The base of a two-wheeled trolley on which a pool robot is parked. 20,000 a year.

Datum: floor, centre line, and the robot's mid-length (y = 0, rear positive).
- The robot stands on two tracks, each 161 to 183 mm from the centre line and flat for 169 mm fore and aft. Its brushes hang 9 mm lower, between the tracks. Each track's outer edge is bevelled over its lowest 3 mm, and just outside it the wheels' flanges hang to 5 mm above the track's underside. It weighs up to 160 N wet and must not slide off sideways.
- A 12 mm axle crosses at y = 345, 80 mm up, with 160 mm wheels. Their hubs start 179.9 mm from the centre line.
- A hollow post, 95 wide and 56 deep (y = 252 to 308), stands upright with its foot 170 mm up. Two 4.2 mm screws enter it from below at x = ±40.5, y = 288.
- Tipping the trolley back with the wet robot on it puts about 55 N m into the post's foot.
- It stands outdoors in sun and splash water.

One PP moulding does the whole job: a 3 mm shell, open below, with ribs across and along under the deck. PP takes pool water, but sun makes plain PP brittle, so the grade must be UV-stabilised. A core forms the hollow, and two slides form the axle bores.

The runners stand 88 mm up and the deck between them 76 mm, so brushes that hang 9 mm below the tracks clear it by 3 mm. A lip 4 mm high outside each track stops the robot sliding off. Its top millimetre meets the track above the bevel, and it can't be higher under the wheels' flanges, which clear it by 1 mm.

The rear rises into a hump that holds the post in a socket about 125 mm deep. The 55 N m then becomes a couple of about 55 / 0.125 = 440 N, which the socket's walls take and not the two screws.

The hump's 3 mm roof is too weak to hold the socket alone. The 55 N m load the roof behind the socket with about 55 / 0.065 = 850 N. Reckoned as a flat strip 200 mm wide, built in at both ends of the 51 mm to the rear wall, the roof would see 850 × 51 / 2 / (200 × 3² / 6) = 72 MPa, and PP yields at about 30. So two upright ribs at x = ±40 tie the socket's back to the rear wall, from the roof down to the socket's foot, 127 mm lower. With a draft of 0.25 degrees they are 2.4 mm thick at the roof and 1.3 mm at the foot. Reckoned at 1.3 mm throughout, and without the roof's help, they see 850 × 51 / 2 / (2 × 1.3 × 127² / 6) = 3 MPa.

The socket also widens upward by its draft, and its plain walls would leave the post 0.4 mm of play at the foot and 1.7 mm at the rim. The post would lean about 1 degree before the walls held it, and pry at the screws first. So six upright ribs, two on the socket's front, two on its back and one on each side, take up the play. With a draft of only 0.25 degrees, they are 0.1 mm tight at the foot and 0.45 mm clear at the rim. That leaves a lean of 0.45 / 125, or 0.2 degrees. The screws sit 20 mm from the post's rear edge, on which it tips, so it lifts there by 20 × 0.45 / 125 = 0.07 mm.

Rain and splash water would stand in the socket, as the screws fill their holes in its floor. So it has a drain hole of 8 mm at x = 0, y = 280. That lies inside the hollow post, whose walls stand on the floor, while the rain runs into the gap outside them, which the ribs part into six. So grooves, 6 mm wide and 1 mm deep in the 3 mm floor, lead under the post's walls to the hole. One runs along and two run across, and each of the six gaps has a groove's end in it.

The underside slopes up toward the rear. A square rear corner would lie 84 mm from the axle, more than the wheel's 80 mm radius, and would hit the ground when the trolley is tipped.

The model, in FreeCAD:

```python
"""Caddy base."""

import math
import FreeCAD as App
import Part
from FreeCAD import Vector

DRAFT = 0.6  # degrees, on moulded walls; the outer shell has 1
RIB_DRAFT = 0.25  # on the deep ribs in and behind the post's socket
CLEAR = 4.5
TRACK_IN, TRACK_OUT = 161, 183
LIFT = 88  # the runners on which the tracks stand
BASE_PLAN = [(57, -135, 10), (57, -198, 16), (199, -198, 30), (199, 200, 24), (182, 222, 24), (182, 355, 24)]
BASE_TOP, BASE_WALL = 76, 3
HUMP = [(180.7, 0), (177, 200, 100), (130, 280, 110), (0, 306, 300)]  # x, z
HUMP_Y = (237, 372)
AXLE_AT = (345, 80)
AXLE_D = 12
POST = [(33, 252, 4), (47.5, 266, 4), (47.5, 308, 6)]  # right half, in plan
POST_Z = (170, 613)
POST_PORTS = [(s * 40.5, 288) for s in (1, -1)]
POST_DRAIN = (0, 280)
DRAIN_GROOVES = [(-3, 3, 251.7, 308.3), (-47.8, 47.8, 269, 275), (-47.8, 47.8, 294, 300)]  # x, y; one ends in each gap between the socket's ribs
PLAN = App.Placement()
SIDE = App.Placement(Vector(), App.Rotation(Vector(0, 1, 0), Vector(0, 0, 1), Vector(1, 0, 0)))  # sketch planes facing +x and -y
FRONT = App.Placement(Vector(), App.Rotation(Vector(1, 0, 0), Vector(0, 0, 1), Vector(0, -1, 0)))


def rect(u0, u1, v0, v1, r=0):
    return [(u0, v0, r), (u1, v0, r), (u1, v1, r), (u0, v1, r)]


def both_sides(corners):
    """The corners of a right half, followed by their mirror image."""
    return list(corners) + [(-c[0], *c[1:]) for c in reversed(corners) if c[0]]


def outline(corners, inset=0):
    """A closed wire through corners (u, v) or (u, v, radius), moved inward by inset."""
    points = [Vector(c[0], c[1], 0) for c in corners]
    hand = math.copysign(1, sum(a.cross(b).z for a, b in zip(points, points[1:] + points[:1])))
    bends = []
    for k, corner in enumerate(corners):
        come = (points[k] - points[k - 1]).normalize()
        go = (points[(k + 1) % len(points)] - points[k]).normalize()
        turn = math.atan2(come.cross(go).z, come.dot(go))
        at = points[k] + Vector(0, 0, hand).cross(come + go) * (inset / (1 + come.dot(go)))
        r = max(corner[2] - inset * hand * math.copysign(1, turn), 0.2) if corner[2:] and corner[2] else 0
        leg = r * math.tan(abs(turn) / 2)
        middle = at + (go - come).normalize() * (r * (1 / math.cos(turn / 2) - 1)) if r else None
        bends.append((at - come * leg, middle, at + go * leg))
    edges = []
    for (start, middle, end), following in zip(bends, bends[1:] + bends[:1]):
        if middle is not None:
            edges.append(Part.Arc(start, middle, end).toShape())
        edges.append(Part.LineSegment(end, following[0]).toShape())
    return Part.Wire(edges)


def prism(corners, h0, h1, on=PLAN, draft=DRAFT, inset=0):
    """The outline carried from height h0 to h1 over a plane, narrowing by the draft as it goes."""
    wires = []
    for h, i in ((h0, inset), (h1, inset + abs(h1 - h0) * math.tan(math.radians(draft)))):
        wire = outline(corners, i)
        wire.Placement = on * App.Placement(Vector(0, 0, h), App.Rotation())
        wires.append(wire)
    return Part.makeLoft(wires, True, True)


def peg(d, h0, h1, at=(0, 0), on=PLAN):
    """A round of diameter d from height h0 to h1."""
    return Part.makeCylinder(d / 2, h1 - h0, on.multVec(Vector(at[0], at[1], h0)), on.Rotation.multVec(Vector(0, 0, 1)))


def pair(shape):
    """A feature on the right and its mirror image on the left."""
    return [shape, shape.mirror(Vector(0, 0, 0), Vector(1, 0, 0))]


def softened(solid, radius):
    """The solid with the edges of its top face rounded."""
    top = max(solid.Faces, key=lambda face: face.CenterOfMass.z)
    return solid.makeFillet(radius, top.Edges)


def base_shape(inset=0):
    slab = softened(prism(both_sides(BASE_PLAN), 0, BASE_TOP - inset, draft=1, inset=inset), 18 - inset)
    hump = prism(both_sides(HUMP), -HUMP_Y[1] - 9, -HUMP_Y[0] + 9, FRONT, 0, inset)
    hump = hump.common(prism(rect(-200, 200, *HUMP_Y), 0, 330, draft=1, inset=inset)).Solids[0]
    hump = hump.makeFillet(8 - inset, [edge for edge in hump.Edges if edge.CenterOfMass.z > 20 and edge.BoundBox.YLength < 20])
    runner = prism(rect(TRACK_IN - 3, TRACK_OUT + 3, -178, 200, 5), 60, LIFT - inset, draft=1, inset=inset)
    return slab.fuse([hump, *pair(runner)]).removeSplitter()


def under_base():
    """All below the base's rim, which is arched between the two front pads, and rises at the rear so that the caddy can be tipped onto its wheels."""
    arch = prism(both_sides([(46, -10), (44, 36, 6)]), -BASE_PLAN[0][1] - 10, -BASE_PLAN[0][1] + 5, FRONT, 0)
    return prism([(-300, -60), (450, -60), (450, 36), (130, 0), (-300, 0)], -300, 300, SIDE, 0).fuse(arch)


def post_socket():
    """The room for the post, less six upright ribs that take up its play: 0.1 tight at the foot, 0.45 clear at the rim."""
    post, foot = both_sides(POST), POST_Z[0]
    inside = prism(post, foot - 1, 332, draft=-RIB_DRAFT, inset=0.1)
    bars = [prism(plan, foot - 2, 331, draft=RIB_DRAFT) for plan in (rect(-28, -24, 240, 320), rect(24, 28, 240, 320), rect(-60, 60, 283, 287))]
    return prism(post, foot, 330, draft=-DRAFT, inset=-0.4).cut([bar.cut(inside) for bar in bars])


def make_caddy_base():
    post, deck = both_sides(POST), BASE_TOP - 1
    ribs = [prism(rect(-210, 210, y - 1.2, y + 1.2), deck + 14, 40) for y in (-100, -20, 60, 140, 215)]
    ribs += [prism(rect(x - 1.2, x + 1.2, -200, 215), deck, 44) for x in (-110, 0, 110)]
    ribs += [prism(rect(x - 1.2, x + 1.2, 310, 372), 296, POST_Z[0] - 3, draft=RIB_DRAFT) for x in (-40, 40)]  # they tie the post's socket to the rear wall
    room = base_shape(BASE_WALL).cut([prism(post, POST_Z[0] - 3, 330, draft=-DRAFT, inset=-3.2), *ribs])
    base = base_shape().cut([room, under_base()])
    base = base.fuse(pair(prism(rect(TRACK_OUT + 0.3, TRACK_OUT + 2.4, -170, 192, 1), LIFT, LIFT + 4)))  # the lips that guide the tracks
    base = base.cut(post_socket())
    for groove in DRAIN_GROOVES:  # they lead the rain under the post's walls to the drain
        base = base.cut(prism(rect(*groove), POST_Z[0] + 0.5, POST_Z[0] - 1))
    base = base.cut(peg(8, POST_Z[0] - 3, POST_Z[0], POST_DRAIN))
    base = base.cut([peg(CLEAR, POST_Z[0] - 3, POST_Z[0], at) for at in POST_PORTS])
    base = base.cut(peg(AXLE_D + 0.2, -190, 190, AXLE_AT, SIDE))
    return base.removeSplitter()


result = make_caddy_base()
Part.show(result)
```
